Two of these hold the fixed shaft of a universal joint above a pedestal. Datum: the shaft's axis at the block's inner face.

- Shaft axis 150 mm above the sole.
- Inside: a 60 × 80 × 8 seal, then a taper roller bearing of 80 mm outside diameter, its outer ring's back at 36 mm. The ring must slide, because a cover 110 mm in diameter presses it in; the cover has eight M6 screws on a 95 mm circle and a 5 mm spigot, with a 1 mm shim between spigot and ring.
- Pedestal: M16 threads at ±80 mm and 12 mm pins at ±60 mm, in line, 21 mm from the inner face. The pins stand out by 12 mm.
- A bar joins the two blocks 70 mm above the sole, held by an M16 screw in each.
- A stop cradle sits on the outer face, with M12 screws at ±30 mm, 16 mm above the sole.
- The other shaft's blocks tilt close past the top.
- Load: 35 kN radial, and up to 30 kN along the shaft, half of whose tipping the bar passes to the other block. 24 a year.

The bearing stack fixes the thickness: the ring's back at 36 mm plus shim and spigot makes 42 mm. I use S355 plate, flame-cut, then milled and bored. Welding up so small a block would only add distortion.

The head is a 110 mm round, the size of its cover, so that it has no corners for the other blocks to hit. It runs down as a 110 mm neck to a foot 200 mm long and 32 mm high, with 11 mm radii between. Thrust bends the neck at the bar's hole: 30 kN × 80 mm / 25,600 mm³ = 94 MPa.

An 80 mm bore stops at a 3 mm lip, which backs the seal. The cover's holes are drilled right through, so they also screw the block to the mill's plate for boring. The bar's screw sinks into a 16 mm counterbore, so that the cradle can lie flat over it. Pin holes are 12.04 mm, to slide over the pins.

The model, in FreeCAD:

```python
"""Centre block, lying on its inner face, z = 0. The shaft's axis is z, and the sole is y = -150."""

import math
import FreeCAD as App
import Part
from FreeCAD import Vector

AXIS_H, BLOCK_FOOT = 150, 200
BLOCK_ROOT_R = 11  # left by the cutter
BLOCK_BOLT_HOLE = 17.5
DOWEL_DEPTH = 13
DOWEL_X = 60
DOWEL_SLIDE = 12.04
STAY_GRIP = 26
CENTRE_STAY_H = 70
PIVOT_BEARING = (50, 80, 20, 15.5, 16, 24, 6.8)  # 32010
SEAT_D = PIVOT_BEARING[1]
LIP_D = 70
LIP_T = 3
LEAD_IN = 1  # chamfer on the bearing bore and the pin holes
BLOCK_CBORE = 25
CENTRE_T = 42
CENTRE_HEAD, CENTRE_FOOT_H, CENTRE_BOLT_X = 110, 32, 80
CENTRE_SCREW, CENTRE_PCD, CENTRE_SCREWS, CENTRE_THREAD = 6, 95, 8, 13
CRADLE_SCREW = 12
CRADLE_SCREW_AT = (30, 16)
CRADLE_THREAD = 24
METRIC = {4: (0.7, 3.3, 4.5, 7, 4, 3), 5: (0.8, 4.2, 5.5, 8.5, 5, 4), 6: (1, 5, 6.6, 10, 6, 5), 8: (1.25, 6.8, 9, 13, 8, 6),
          10: (1.5, 8.5, 11, 16, 10, 8), 12: (1.75, 10.2, 13.5, 18, 12, 10), 16: (2, 14, 17.5, 24, 16, 14)}
DOWN = Vector(0, 0, -1)
INWARD = Vector(0, 1, 0)  # from the sole into the block
SIDES = (1, -1)


def polar(r, angle):
    return r * math.cos(math.radians(angle)), r * math.sin(math.radians(angle))


def bolt_circle(pcd, count, start=0):
    return [polar(pcd / 2, start + 360 * k / count) for k in range(count)]


def at_height(points, z):
    return [Vector(x, y, z) for x, y in points]


def tapped(d, depth, at):
    """Blind tapped holes, drilled three pitches deeper than their thread."""
    pitch, core = METRIC[d][:2]
    return [Part.makeCylinder(d / 2, depth, at, DOWN),
            Part.makeCylinder(core / 2, depth + 3 * pitch, at, DOWN)]


def cover_holes(d, depth, thickness, at):
    # Drilled right through, so that the block can be screwed to the mill's plate
    return [Part.makeCylinder(d / 2, depth, at, DOWN),
            Part.makeCylinder(METRIC[d][1] / 2, thickness, at, DOWN)]


def dowel_hole(d, at, depth=DOWEL_DEPTH):
    """Blind and reamed; it ends in the point of a 118 deg drill."""
    return [Part.makeCylinder(d / 2, depth, at, INWARD),
            Part.makeCone(d / 2, 0, 0.3 * (d - 0.2), at + INWARD * depth, INWARD)]


CRADLE_HOLES = [(side * CRADLE_SCREW_AT[0], CRADLE_SCREW_AT[1] - AXIS_H) for side in SIDES]
CENTRE_HOLES = bolt_circle(CENTRE_PCD, CENTRE_SCREWS, 180 / CENTRE_SCREWS)


def bearing_seat(thickness):
    return [Part.makeCylinder(LIP_D / 2, thickness),
            Part.makeCylinder(SEAT_D / 2, thickness, Vector(0, 0, LIP_T)),
            Part.makeCone(SEAT_D / 2, SEAT_D / 2 + LEAD_IN, LEAD_IN, Vector(0, 0, thickness - LEAD_IN))]


def sole_holes(thickness, bolt_x, axis_h=AXIS_H):
    holes = []
    for side in SIDES:
        bolt = Vector(side * bolt_x, -axis_h, thickness / 2)
        holes.append(Part.makeCylinder(BLOCK_BOLT_HOLE / 2, CENTRE_FOOT_H, bolt, INWARD))
        dowel = Vector(side * DOWEL_X, -axis_h, thickness / 2)
        holes += dowel_hole(DOWEL_SLIDE, dowel)
        holes.append(Part.makeCone(DOWEL_SLIDE / 2 + LEAD_IN, DOWEL_SLIDE / 2, LEAD_IN, dowel, INWARD))
    return holes


def stay_hole(thickness, height):
    at = Vector(0, height - AXIS_H, thickness)
    return [Part.makeCylinder(BLOCK_BOLT_HOLE / 2, thickness, at, DOWN),
            Part.makeCylinder(BLOCK_CBORE / 2, thickness - STAY_GRIP, at, DOWN)]


def centre_outline():
    """Round-headed, so that the blocks of the two axes pass each other."""
    shoulder = CENTRE_FOOT_H - AXIS_H
    head, foot, r = CENTRE_HEAD / 2, BLOCK_FOOT / 2, BLOCK_ROOT_R
    mid = r * (1 - math.sqrt(0.5))  # from the root's sides to the middle of its arc

    # Up the right side, and down the left
    right = [Vector(foot, -AXIS_H, 0), Vector(foot, shoulder, 0), Vector(head + r, shoulder, 0),
             Vector(head + mid, shoulder + mid, 0), Vector(head, shoulder + r, 0), Vector(head, 0, 0)]
    left = [Vector(-p.x, p.y, 0) for p in reversed(right)]

    curves = [Part.LineSegment(right[0], right[1]),
              Part.LineSegment(right[1], right[2]),
              Part.Arc(right[2], right[3], right[4]),
              Part.LineSegment(right[4], right[5]),
              Part.Arc(right[5], Vector(0, head, 0), left[0]),
              Part.LineSegment(left[0], left[1]),
              Part.Arc(left[1], left[2], left[3]),
              Part.LineSegment(left[3], left[4]),
              Part.LineSegment(left[4], left[5]),
              Part.LineSegment(left[5], right[0])]
    return Part.Face(Part.Wire([c.toShape() for c in curves]))


block = centre_outline().extrude(Vector(0, 0, CENTRE_T))
block = block.cut(bearing_seat(CENTRE_T))
for at in at_height(CENTRE_HOLES, CENTRE_T):
    block = block.cut(cover_holes(CENTRE_SCREW, CENTRE_THREAD, CENTRE_T, at))
block = block.cut(sole_holes(CENTRE_T, CENTRE_BOLT_X))
block = block.cut(stay_hole(CENTRE_T, CENTRE_STAY_H))
for at in at_height(CRADLE_HOLES, CENTRE_T):
    block = block.cut(tapped(CRADLE_SCREW, CRADLE_THREAD, at))

result = block.removeSplitter()
Part.show(result)
```
